Design a propeller that turns anticlockwise, seen from above, for a toy quadcopter flown by children.
- It must lift 0.147 N in a hover, on at most 0.7 mN·m, and withstand 34,000 rpm at full throttle.
- Heights count from the motor's upper face. The shaft is 1.0 mm in diameter and ends at 5 mm. A 2.5 mm bush round it ends at 0.5 mm and must not be touched.
- A fixed sleeve, 9.3 mm across with a 5.8 mm hole, surrounds the shaft up to 3 mm.
- It turns in an opening of 56 mm; keep at least 4 mm from the wall.
- Fingers must be able to pull it off and press on a new one, without tools or screws.
- It strikes walls and furniture, and must bend and not splinter.
- Two on each toy, 200,000 a year.

Blades that hit furniture call for PP, and their twist for injection moulding.

Two blades reach a diameter of 45 mm, 5.5 mm from the wall. The chord is widest, 7 mm, at a radius of 13 mm, and the pitch falls from 28° at the root to 11° at the tip, because the tip moves faster through the same air. An estimated 0.63 mN·m at 26,600 rpm gives the hover lift, still to be tested.

At 34,000 rpm a blade of 0.072 g, its centre of mass at 12.7 mm, pulls with 12 N. Over 2.4 mm² at the root that is 5 MPa, low for PP.

The hub has a neck of under 3 mm that dips into the sleeve, and the blades run above it. The bore is 0.95 mm only over the last 1.6 mm of the shaft; below that it is 1.03 mm and just guides. A grip over all 4 mm of shaft in the hub would hold 2.5 times as hard. The shaft bottoms in the bore, which leaves 0.5 mm between hub and bush.

The part in build123d (millimetres):

```python
"""Anticlockwise propeller."""

import math
from functools import cache
from build123d import *

DRAFT = 1
SHAFT_L = 5
MOTOR_Z = 9
HUB_D, HUB_FOOT, HUB_TOP, HUB_BORE, BLADE_Z = 3.6, 10, 16.2, 0.95, 14.1  # the shaft bottoms in the bore, so that the hub stays clear of the bush
BLADE = [(1, 2.4, 1.2, 28), (4, 3.6, 0.9, 28), (8, 5.6, 0.9, 24), (13, 7, 0.9, 18), (17.5, 6.8, 0.9, 14), (20.5, 5.3, 0.9, 12), (22, 3.2, 0.85, 11), (22.5, 1.4, 0.8, 11)]  # radius, chord, thickness, pitch angle
HUB_GRIP, HUB_GUIDE = 1.6, 1.03  # the bore grips only the end of the shaft, so that fingers can change a propeller
BLADE_CAMBER = 0.045  # of the chord


def tan(angle):
    return math.tan(math.radians(angle))


def post(x, y, z0, z1, d, draft=DRAFT):
    """A round post or hole, d across at z0 and narrower toward z1."""
    plane, high = Plane((x, y, z0), x_dir=(1, 0, 0), z_dir=(0, 0, math.copysign(1, z1 - z0))), abs(z1 - z0)
    return Solid.make_cone(d / 2, d / 2 - high * tan(draft), high, plane) if draft else Solid.make_cylinder(d / 2, high, plane)


def blade_section(r, chord, thick, angle, count=16):
    plane = Plane((r, 0, BLADE_Z), x_dir=(0, math.cos(math.radians(angle)), math.sin(math.radians(angle))), z_dir=(1, 0, 0))
    turns = [2 * math.pi * k / count for k in range(count)]
    points = [plane.from_local_coords((chord / 2 * math.cos(t), thick / 2 * math.sin(t) + BLADE_CAMBER * chord * math.sin(t) ** 2)) for t in turns]
    return Wire([Edge.make_spline(points, periodic=True, parameters=list(range(count + 1)))])


@cache
def make_anticlockwise_propeller():
    """Seen from above. The leading edge is the higher one. Heights count from 9 mm below the motor's upper face, which lies at MOTOR_Z."""
    with BuildPart() as part:
        with BuildSketch(Plane.XZ):
            with BuildLine():
                Polyline((0, HUB_TOP), (0, HUB_FOOT), (1.3, HUB_FOOT), (1.4, BLADE_Z - 1.6), (HUB_D / 2 - 0.05, BLADE_Z - 1.2), (HUB_D / 2, BLADE_Z), (HUB_D / 2 - 0.05, HUB_TOP - 1.1))
                TangentArc((HUB_D / 2 - 0.05, HUB_TOP - 1.1), (0.65, HUB_TOP), tangent=(-0.05, 1))
                Line((0.65, HUB_TOP), (0, HUB_TOP))
            make_face()
        revolve(axis=Axis.Z)
        blade = Solid.make_loft([blade_section(*row) for row in BLADE])
        add([blade, blade.rotate(Axis.Z, 180)])
        floor = MOTOR_Z + SHAFT_L
        add([post(0, 0, HUB_FOOT - 1, floor, HUB_BORE, 0), post(0, 0, HUB_FOOT - 1, floor - HUB_GRIP, HUB_GUIDE, 0)], mode=Mode.SUBTRACT)
        add([post(0, 0, HUB_FOOT - 0.05, HUB_FOOT + 0.3, HUB_GUIDE + 0.35, 30), post(0, 0, HUB_TOP - 0.12, HUB_TOP + 1, 0.9, 0)], mode=Mode.SUBTRACT)
    return part.part


result = make_anticlockwise_propeller()
```
